Graphite dust creeps along a vane pump's shaft toward its two sealed bearings, and a disc that turns with the shaft should fling it away from each. The disc sits on a 20.01 journal, clamped with 150 N between a shaft shoulder, 25 mm across at one end of the pump and 27.5 at the other, and the bearing's inner ring, which is 28.6 across. The outer ring, 47 across, stands still in a 47.02 housing.

Measured from the bearing's face toward the pump, the housing floor is 3 away, but inside diameter 28 and outside 46 it may rise to 1.5. The shaft turns at 1,725 rpm, in dry air at up to 110 °C. Two go into each pump, 6,000 a year.

Of the bearing, the disc may touch only the inner ring. Its flat middle, with a 20.2 hole, is clamped between shoulder and ring. From radius 14 to 17 it steps 0.8 away from the bearing, so the spinning rim can't rub on the standing outer ring.

At 44 across it covers most of the bearing and leaves at least 0.9 to the housing all round, even when the hole's play lets it sit 0.1 off centre. Sheet of 0.8 fits the 1.5 of room at the middle, and the rim stays 1.4 off the housing floor.

It is one thickness throughout, so it can be blanked and dished from DC01 strip, a cheap way to make 6,000. Tumbling takes off the burrs, which would otherwise sit under the bearing ring, and zinc keeps off rust.

CAD program (FreeCAD, mm):

```python
"""Deflector, from its flat face on the shaft's shoulder; z points to the bearing, whose face is at 0.8."""

import math

import FreeCAD as App
import Part
from FreeCAD import Vector

DEFLECTOR_D, DEFLECTOR_HOLE, DEFLECTOR_T = 44, 20.2, 0.8
DEFLECTOR_FORM = [(DEFLECTOR_HOLE / 2, 0), (14, 0, 3), (17, -0.8, 3), (DEFLECTOR_D / 2, -0.8)]


def outline(points):
    """A face in the XZ plane through (x, z) or (x, z, corner radius)."""
    corners = [Vector(p[0], 0, p[1]) for p in points]
    bends = []
    for i, (p, corner) in enumerate(zip(points, corners)):
        if len(p) == 3:
            radius = p[2]
            back = (corners[i - 1] - corner).normalize()
            ahead = (corners[(i + 1) % len(corners)] - corner).normalize()
            half = back.getAngle(ahead) / 2
            reach = radius / math.tan(half)
            middle = corner + (back + ahead).normalize() * (radius / math.sin(half) - radius)
            bends.append([corner + back * reach, middle, corner + ahead * reach])
        else:
            bends.append([corner])
    edges = []
    for bend, following in zip(bends, bends[1:] + bends[:1]):
        if len(bend) == 3:
            edges.append(Part.Arc(*bend).toShape())
        edges.append(Part.LineSegment(bend[-1], following[0]).toShape())
    return Part.Face(Part.Wire(edges))


def beside(points, t):
    """The same run of lines and corner radii, t to its left."""
    ways = [(Vector(*b[:2]) - Vector(*a[:2])).normalize() for a, b in zip(points, points[1:])]
    moved = []
    for p, a, b in zip(points, ways[:1] + ways, ways + ways[-1:]):
        q = Vector(*p[:2]) + Vector(0, 0, t).cross(a + b) * (1 / (1 + a.dot(b)))
        moved.append((q.x, q.y, *(r - t if a.cross(b).z > 0 else r + t for r in p[2:])))
    return moved


points = DEFLECTOR_FORM + beside(DEFLECTOR_FORM, DEFLECTOR_T)[::-1]

result = outline(points).revolve(Vector(0, 0, 0), Vector(0, 0, 1), 360)
Part.show(result)
```
